A gate is needed to close the mouth of a 6.3 t hoist hook, so that a slack sling cannot slip out; it carries no working load, lives outdoors and is pushed open by a gloved thumb. It swings on an M5 x 40 screw through the hook's lug, astride a spring whose coils reach 14 mm to each side of the middle, and the screw's nut is 6.2 mm high. With the pivot as datum, it shuts against the inside of the hook's rounded tip, 25 mm outward and 66 mm down the shank, where the tip is about 21 mm thick. It opens inward by about 56° to the hook's neck, while two spring legs press on its inner face some 41 mm from the pivot with up to 0.5 Nm in all; 6,000 a year.

With no working load to carry, sheet is enough: 1.5 mm S235, blanked from strip, formed in a die and zinc plated with a yellow passivate. A channel is much stiffer than flat strip, so it gets flanges 6 mm deep, and it is bowed to a 130 mm radius.

At the pivot the ears stand 29 mm apart inside, 0.5 mm clear of the coils on each side. Below them a joggle narrows the channel from 32 to 30 mm outside. Over 32 mm of ears, the 40 mm screw still passes right through its nut.

The 5.2 mm holes are pierced after forming, so that they line up. The far end has a hollow of 14 mm radius that seats on the rounded tip. Because the latch closes from inside, a sling pushing outward only presses it harder on its stop.

CAD program (build123d, mm):

```python
"""Latch, with its pivot at the origin, X outward and Y up the hook's shank; drawn 14 degrees open."""

from build123d import *

ear_hole_d = 5.2
reach = 100  # sketches that are trimmed later run out this far
latch_t, latch_w, latch_ear_w, latch_bend_r = 1.5, 30, 32, 1.5
latch_centre, latch_r, latch_depth, latch_end_angle = (-116.5, -33.5), 130, 6, -17.5
latch_ear_r, latch_ear_angle, latch_blend_r, latch_corner_r = 5, 137, 12, 3.5
joggle_y, joggle_l, joggle_r = -7, 3.5, 4
notch_y, notch_r = -69.9, 14


def nearest(things, point):
    return things.sort_by_distance(point)[0]


def rounded(*corners):
    """A face through corners (x, y) or (x, y, radius)."""
    with BuildLine() as rim:
        FilletPolyline([c[:2] for c in corners], radius=[(*c, 0)[2] for c in corners], close=True)
    return Face(rim.wire())


def latch_form(inset):
    """The latch's outside, filled in (inset 0), or its inside (inset of one thickness)."""
    with BuildPart() as form:
        with BuildSketch(Plane.YZ):
            ear, body = latch_ear_w / 2 - inset, latch_w / 2 - inset
            side = [(-reach, body, 0), (joggle_y - joggle_l, body, joggle_r + inset), (joggle_y, ear, joggle_r + latch_t - inset), (reach / 4, ear, 0)]
            add(rounded(*[(y, -z, r) for y, z, r in side], *side[::-1]))
        extrude(amount=reach / 4, both=True)
        with Locations(latch_centre):
            Cylinder(latch_r - inset, reach, rotation=(0, 0, 180), mode=Mode.INTERSECT)
        back = form.faces().sort_by(Axis.X)[-1]
        fillet([e for e in back.edges() if abs(e.center().Z) > 1], latch_bend_r + latch_t - inset)
    return form.part


with BuildSketch() as side:
    end = Vector(latch_centre) + Vector(2 * latch_r, 0).rotate(Axis.Z, latch_end_angle)
    Polygon(latch_centre, end, (end.X, latch_ear_r), (0, latch_ear_r), align=None)
    with Locations(latch_centre):
        Circle(latch_r - latch_depth, mode=Mode.SUBTRACT)
    with BuildLine():
        ear = CenterArc((0, 0), latch_ear_r, 90, latch_ear_angle)
        slope = PolarLine(ear @ 1, reach / 4, direction=ear % 1)
        Polyline(slope @ 1, ((slope @ 1).X, latch_ear_r), ear @ 0)
    make_face()
    fillet(nearest(side.vertices(), (latch_ear_r, joggle_y - joggle_l)), latch_blend_r)
    fillet(nearest(side.vertices(), (0, notch_y)), latch_corner_r)
with BuildPart() as latch:
    add(latch_form(0))
    add(latch_form(latch_t), mode=Mode.SUBTRACT)
    extrude(side.sketch, amount=latch_ear_w, both=True, mode=Mode.INTERSECT)
    with Locations((0, notch_y - notch_r)):  # seats on the hook's tip
        Cylinder(notch_r, reach, rotation=(0, 90, 0), mode=Mode.SUBTRACT)
    Hole(ear_hole_d / 2)

result = latch.part
```
